- The pin is the upright wrist axis of a light tool linkage on a field rover, and it also holds the tool.
- Datum: the top face of the wrist's ball bearing, measured downward.
- It passes a 10 mm bearing bore, 5 mm long, then a metal sleeve with a 10.1 mm bore. Together they are 25.2 mm long and must be clamped hard, end to end.
- On top it may touch only the bearing's inner ring, 12.9 mm across.
- Tools have a 6 mm hexagon shank, put in from below and held by a nut on top. They mustn't turn in the pin.
- Tool: 0.2 kg, with 3 N of drag at the soil, 107 mm below the datum.
- Soil and moisture reach it.
- One is needed.

The tool goes through the axis itself, so the pin is hollow. A 6.1 mm hexagon broached right through keeps the shank from turning, and the same hexagon takes a 6 mm key that holds the pin while its nut is tightened.

The body is 10 mm to fit the bearing. Its head is 12.6 mm across, just inside the inner ring's edge, and only 1.2 mm high. Below the head it is 32.2 mm long: 25.2 for the clamped stack and 7 for the nut.

The lower 10 mm are threaded M10 x 1. Over the hexagon's corners the fine thread leaves a wall of about 0.9 mm; the coarse M10 would leave less than 0.6. At the nut, 3 N x 82 mm = 246 N mm over 47 mm³ gives 5 MPa.

I turn it from 303 stainless, which cuts cleanly and stands damp soil.

The part in build123d (millimetres):

```python
"""Wrist pin. M10 x 1 at its lower end. A 6 mm hexagon key holds it while its nut is tightened; the same bore clocks a tool's hexagon shank, which takes a nut on the head."""

from build123d import *

BEARING_BORE = 10
ABUTMENT = 12.6
FORE_Z = 86
FORE_T = 12
FORE_UNDER = {-1: (-4, 30, 38, 0), 1: (9, 20, 30, 12)}  # the two links that meet at the wrist, -1 the lower and 1 the upper. Only each row's first figure counts here: the rise of the link's underside at the wrist, and in FORE_OVER that of its top
FORE_OVER = {-1: (-5, 32, 40), 1: (9, 26, 36)}
WRIST_SOCKET = 6
WRIST_HEAD_T = 1.2
WRIST_TOP = FORE_Z + FORE_T + FORE_OVER[1][0]
WRIST_EYE_TOP = FORE_Z + FORE_T + FORE_OVER[-1][0]
WRIST_SLEEVE_L = WRIST_EYE_TOP - FORE_Z - FORE_UNDER[-1][0] + 0.2
WRIST_GRIP = WRIST_TOP - WRIST_EYE_TOP + WRIST_SLEEVE_L


def outline(points, plane=Plane.XY, radius=0, rounded=None):
    """A polygon on a plane; the corners listed in rounded, or all, get the radius."""
    with BuildSketch(plane) as sketch:
        Polygon(*points, align=None)
        if radius:
            fillet([sketch.vertices().sort_by_distance(p)[0] for p in rounded or points], radius)
    return sketch.sketch


def half_section(points):
    """A turned piece's section from (diameter, z) points."""
    return outline([(d / 2, z) for d, z in points], Plane.XZ)


def hexagon(flats, z=0):
    with BuildSketch(Plane.XY.offset(z)) as sketch:
        RegularPolygon(flats / 2, 6, major_radius=False)
    return sketch.sketch


WRIST_PIN_L = WRIST_GRIP + 7
WRIST_PROFILE = [(BEARING_BORE - 1.4, -WRIST_PIN_L), (BEARING_BORE, 0.7 - WRIST_PIN_L), (BEARING_BORE, 0), (ABUTMENT, 0), (ABUTMENT, WRIST_HEAD_T)]

with BuildPart() as pin:
    revolve(half_section([(0, -WRIST_PIN_L), *WRIST_PROFILE, (0, WRIST_HEAD_T)]))
    extrude(hexagon(WRIST_SOCKET + 0.1, -WRIST_PIN_L), WRIST_PIN_L + WRIST_HEAD_T, mode=Mode.SUBTRACT)

result = pin.part
```
